Turning the knob of a pressure regulator drives a screw against a strong coil spring. A part between the two must pass on the thrust without letting the screw twist the spring.

- Spring: 24.6 mm outside, 16.6 mm inside, ends ground flat. Thrust up to 711 N.
- Screw: stainless steel, with a 4.6 mm tip that ends in a 140 degree cone with a 2 mm flat. The end of the tip lies 0.95 mm above the plane of the spring's upper end.
- The screw's 11 mm collar begins 2.0 mm above the end of the tip and must not touch.
- Housing: 27.0 mm bore, in which the part travels 7.2 mm.
- The whole knob torque must stay under 2 N m, so friction here should be small.
- Dry side of the regulator, no gas contact, 0 to 52 °C.
- Yearly number: 1,500.

Friction depends on the radius at which the screw rubs. Against the spring's own end it would act at about 10.3 mm: 711 N × 0.15 × 10.3 mm = 1.1 N m. The tip turns in a 5 mm drilled seat instead, at 2.3 mm or less, which costs under 0.3 N m. The 0.15 is for greased metal, so the seat must be greased at assembly: dry, brass on steel rubs at about 0.35, and the tip would cost up to about 0.6 N m.

The drill's 140 degree point fits the tip's cone. They touch between 2 and 4.6 mm in diameter, 711 N / 13.5 mm² = 53 MPa. Brass C360 takes this, runs well against the stainless screw, and turns easily.

The disc is 26.6 mm across and slides in the 27 mm bore. It is 2.5 mm thick, so its top stays 0.5 mm below the screw's collar. Where it overhangs the spigot it bends with 711 N × 2.3 mm / 52 mm³ = 31 MPa. The 16 mm spigot, 3 mm long and chamfered, centres the spring.

The model, in build123d:

```python
"""Spring button."""

from math import radians, tan
from build123d import *

POINT = 140
FEED_D = 5
SPRING_ROOM_D = 27
BUTTON_T = 2.5
SPIGOT_D = 16
SPIGOT_H = 3
CUT = Mode.SUBTRACT


def turned(*outline, mode=Mode.ADD, on=Plane.XY):
    """Revolves an outline of (diameter, height) about the plane's normal."""
    with BuildSketch(Plane(on.origin, on.x_dir, -on.y_dir)) as section:
        Polygon(*[(d / 2, z) for d, z in outline], align=None)
    revolve(section.sketch, Axis(on.origin, on.z_dir), mode=mode)


def rod(d, low, high, mode=Mode.ADD, on=Plane.XY):
    turned((0, low), (d, low), (d, high), (0, high), mode=mode, on=on)


def drill(d, depth, on):
    turned((0, 0), (d, 0), (d, -depth), (0, -depth - d / 2 / tan(radians(POINT / 2))), mode=CUT, on=on)


def rims(d, *heights):
    """The round edges of that diameter at those heights."""
    circles = edges().filter_by(GeomType.CIRCLE)
    return [e for e in circles if abs(2 * e.radius - d) < 1e-3 and any(abs(e.arc_center.Z - z) < 1e-3 for z in heights)]


def level(z, at=(0, 0), up=1):
    return Plane((*at, z), x_dir=(1, 0, 0), z_dir=(0, 0, up))


with BuildPart() as p:
    rod(SPRING_ROOM_D - 0.4, 0, BUTTON_T)
    rod(SPIGOT_D, -SPIGOT_H, 0)
    chamfer(rims(SPIGOT_D, -SPIGOT_H), 0.5)
    drill(FEED_D, 1, level(BUTTON_T))

result = p.part
```
